- Job: seal the cover over the connection room at the end of a servo motor. Each robot has three such motors.
- Datum: the motor's axis.
- Cover: 6 mm plate, a square of 176 across its flats with cut corners; each straight side is 70.4 long before rounding.
- Screws: four M4 at radius 78.3, at 45 degrees to the flats.
- Housing: aluminium, flat rim, round room of 140.8.
- On one side a soft split grommet, 52 wide and 30 high, fills a gap in the rim, flush with it. The joint beside it must be tight as well.
- Fine dust and half an hour under 1 m of water (IP67), hose-down, a warm motor, possible gear oil.
- The cover comes off for service.
- Needed: 1,500 a year.

The hard spot is the grommet, where the rim changes from metal to rubber and back. An O-ring would have to cross two joints there, and its groove would have to continue in a soft part. A flat sheet simply bridges them, so I make one unbroken ring with the cover's outline.

It is NBR, for the oil, and 1.5 mm thick; screwed down it is reckoned at 1.2. The opening is 137 across, slightly smaller than the room, so the whole rim is covered even if the sheet lies a little off centre. At the cut corners, where the ring is narrowest, the 4.5 mm screw holes still have about 6.5 mm of rubber outside and 7.4 inside.

With the grommet flush, as it is now, the joint is not reliably tight over it. On metal the sheet is squeezed by 0.3 in 1.5 mm, or 20%; over the flush grommet the same 0.3 is shared by 31.5 mm of rubber, which is 1%, and a moulded grommet can easily be that much too low. I therefore ask the grommet's designer to make it 31 high instead of 30, so that it stands 1 mm proud of the rim until the cover presses it down: 1.3 in 32.5 mm, or 4%. One that is 0.3 too low still gets 1.0 in 32.2 mm, or 3%. Even in a soft rubber with a modulus of 2 MPa that presses with 0.06 MPa, six times the 0.01 MPa of 1 m of water. The gasket itself stays a flat sheet.

Cutting it by laser needs no tool, and the outline and holes are taken over from the cover.

The part in build123d (millimetres):

```python
"""Motor gasket."""

import math
from collections import namedtuple
from build123d import *

STOCK = 3
LEAD_IN = 0.8
PITCH = {3: 0.5, 4: 0.7, 5: 0.8, 6: 1, 8: 1.25, 10: 1.5, 12: 1.75, 16: 2, 20: 2.5, 24: 3}
CLEAR = {3: 3.4, 4: 4.5, 5: 5.5, 6: 6.6, 8: 9, 10: 11, 12: 13.5, 16: 17.5, 24: 25}
UP = (0, 0, 1)
Motor = namedtuple("Motor", "square length flange pilot circle screw shaft shaft_l key end_screw")
MAIN_MOTOR = Motor(square=176, length=270, flange=20, pilot=114.3, circle=200, screw=12, shaft=35, shaft_l=79, key=10, end_screw=12)
MOTOR_LID = 6


def polar(r, angle):
    return r * math.cos(math.radians(angle)), r * math.sin(math.radians(angle))


def spaced(count, start=0.0):
    return [start + 360 * k / count for k in range(count)]


def belt(*wheels):
    """The outline that runs anticlockwise round circles (u, v, r); a negative r is a hollow."""
    if len(wheels) == 1:
        return Face(Wire.make_circle(wheels[0][2], Plane((*wheels[0][:2], 0))))
    runs = []
    for (u0, v0, r0), (u1, v1, r1) in zip(wheels, wheels[1:] + wheels[:1]):
        out = Vector(polar(1, math.degrees(math.atan2(v1 - v0, u1 - u0) - math.acos((r0 - r1) / math.hypot(u1 - u0, v1 - v0)))))
        runs.append((Vector(u0, v0) + out * r0, Vector(u1, v1) + out * r1))
    return Face(Wire([e for (a, b), (c, _) in zip(runs, runs[1:] + runs[:1]) for e in (Edge.make_line(a, b), Edge.make_tangent_arc(b, b - a, c))]))


def cornered(*corners):
    """An anticlockwise polygon (u, v, r) with its corners rounded."""
    wheels = []
    for before, (u, v, r), after in zip(corners[-1:] + corners[:-1], corners, corners[1:] + corners[:1]):
        a, b = ((Vector(*p[:2]) - Vector(u, v)).normalized() for p in (before, after))
        centre = Vector(u, v) + (a + b) * (r / abs(a.cross(b).Z))
        wheels.append((centre.X, centre.Y, math.copysign(r, b.cross(a).Z)))
    return belt(*wheels)


def turned(*profile):
    """A body of revolution about z through (r, z)."""
    with BuildPart() as part:
        with BuildSketch(Plane.XZ):
            Polygon(*profile, align=None)
        revolve(axis=Axis.Z)
    return part.part


def tube(d, bore, z0, z1):
    return turned((bore / 2, z0), (d / 2, z0), (d / 2, z1), (bore / 2, z1))


Recess = namedtuple("Recess", "places d high cored fit", defaults=(STOCK + 1, 0, False))  # a round face or bore: its floor is at the place
Spigot = namedtuple("Spigot", "places d high around")  # a round boss, cleared to the diameter around
Strip = namedtuple("Strip", "places length width high", defaults=(STOCK + 1,))  # a straight cut along the place's x
BackFace = namedtuple("BackFace", "places d bore")  # a round face that looks away from the tool, which reaches it through the bore
Sunk = namedtuple("Sunk", "places d depth head")  # drilled, and countersunk to the diameter head
Rounded = namedtuple("Rounded", "places d r")  # the mouth of a bore
Reamed = namedtuple("Reamed", "places d depth point", defaults=(0,))  # point: how deep the drill's cone is drawn, in diameters
Tapped = namedtuple("Tapped", "places d depth fine", defaults=(0,))  # fine: the pitch, if it isn't the coarse one


def cutter(cut):
    """The room that a machined feature takes."""
    if isinstance(cut, Recess):
        r = cut.d / 2
        return turned((0, 0), (r, 0), (r, cut.high - LEAD_IN), (r + LEAD_IN, cut.high), (0, cut.high)) if cut.fit else tube(cut.d, 0, 0, cut.high)
    if isinstance(cut, Spigot):
        r = cut.d / 2
        return turned((r, 0), (cut.around / 2, 0), (cut.around / 2, cut.high), (r - LEAD_IN, cut.high), (r, cut.high - LEAD_IN))
    if isinstance(cut, BackFace):
        return tube(cut.d, 0, -STOCK - 1, 0)
    if isinstance(cut, Sunk):
        return turned((0, -cut.depth), (cut.d / 2, -cut.depth), (cut.d / 2, (cut.d - cut.head) / 2), (cut.head / 2, 0), (0, 0))
    if isinstance(cut, Reamed):
        return turned((0, -cut.depth - cut.point * cut.d), (cut.d / 2, -cut.depth), (cut.d / 2, 1), (0, 1))
    if isinstance(cut, Rounded):
        return tube(cut.d + 2 * cut.r, 0, -cut.r, 0) - Solid.make_torus(cut.d / 2 + cut.r, cut.r, Plane.XY.offset(-cut.r))
    if isinstance(cut, Strip):
        return Solid.make_box(cut.length, cut.width, cut.high, Plane((-cut.length / 2, -cut.width / 2, 0)))
    if isinstance(cut, Tapped):
        pitch = cut.fine or PITCH[cut.d]
        core, floor = (cut.d - pitch) / 2, -cut.depth - 3 * pitch
        return turned((0, floor - 0.36 * core), (core, floor), (core, -cut.depth), (cut.d / 2, -cut.depth), (cut.d / 2, 1), (0, 1))
    return tube(cut.d, 0, -cut.depth, 1)


def machine(cuts):
    """Takes machined features out of the part that is being built."""
    add([place * room for cut in cuts for room in [cutter(cut)] for place in cut.places], mode=Mode.SUBTRACT)


Blank = namedtuple("Blank", "outline t holes bends radius", defaults=((), (), 0))


def allowance(t, radius):
    return math.pi / 2 * (radius + t * (0.38 if radius <= t else 0.43 if radius <= 3 * t else 0.5))


def pierced(outline, *holes):
    """An outline less round holes (u, v, d) and other openings."""
    return Face(outline.outer_wire(), [(belt((*h[:2], h[2] / 2)) if isinstance(h, tuple) else h).outer_wire() for h in holes])


RUBBER_T = 1.5


def gasket(cover, t, opening):
    """It has its cover's outline and holes."""
    return Blank(Face(cover.outer_wire(), [*cover.inner_wires(), opening.outer_wire()]), t)


def octagon(motor):
    a, b = motor.square / 2, motor.square * 0.2
    return cornered(*[(u * c - v * s, u * s + v * c, 6) for c, s in ((1, 0), (0, 1), (-1, 0), (0, -1)) for u, v in ((a, -b), (a, b))])


def lid_holes(motor):
    return [polar(motor.square * 0.445, a) for a in spaced(4, 45)]


def motor_cover_blank(motor):
    return Blank(pierced(octagon(motor), *[(*p, CLEAR[4]) for p in lid_holes(motor)]), MOTOR_LID)


def motor_gasket_blank(motor):
    return gasket(motor_cover_blank(motor).outline, RUBBER_T, belt((0, 0, 0.39 * motor.square)))


blank = motor_gasket_blank(MAIN_MOTOR)

with BuildPart() as flat:
    extrude(blank.outline, blank.t, UP)
body, flanges = flat.part, []
for y in blank.bends:
    s = math.copysign(1, y)
    hinge, beyond = Axis((0, y, blank.t + blank.radius), (s, 0, 0)), s * allowance(blank.t, blank.radius)
    flange = flat.part.split(Plane((0, y + beyond, 0), z_dir=(0, s, 0)))
    body = body.split(Plane((0, y, 0), z_dir=(0, -s, 0)))
    flanges += [Solid.revolve(body.faces().sort_by(Axis((0, 0, 0), (0, s, 0)))[-1], 90, hinge), flange.translate((0, -beyond, 0)).rotate(hinge, 90)]
with BuildPart() as part:
    add([body, *flanges])
    if blank.holes:
        machine(blank.holes)

result = part.part
```
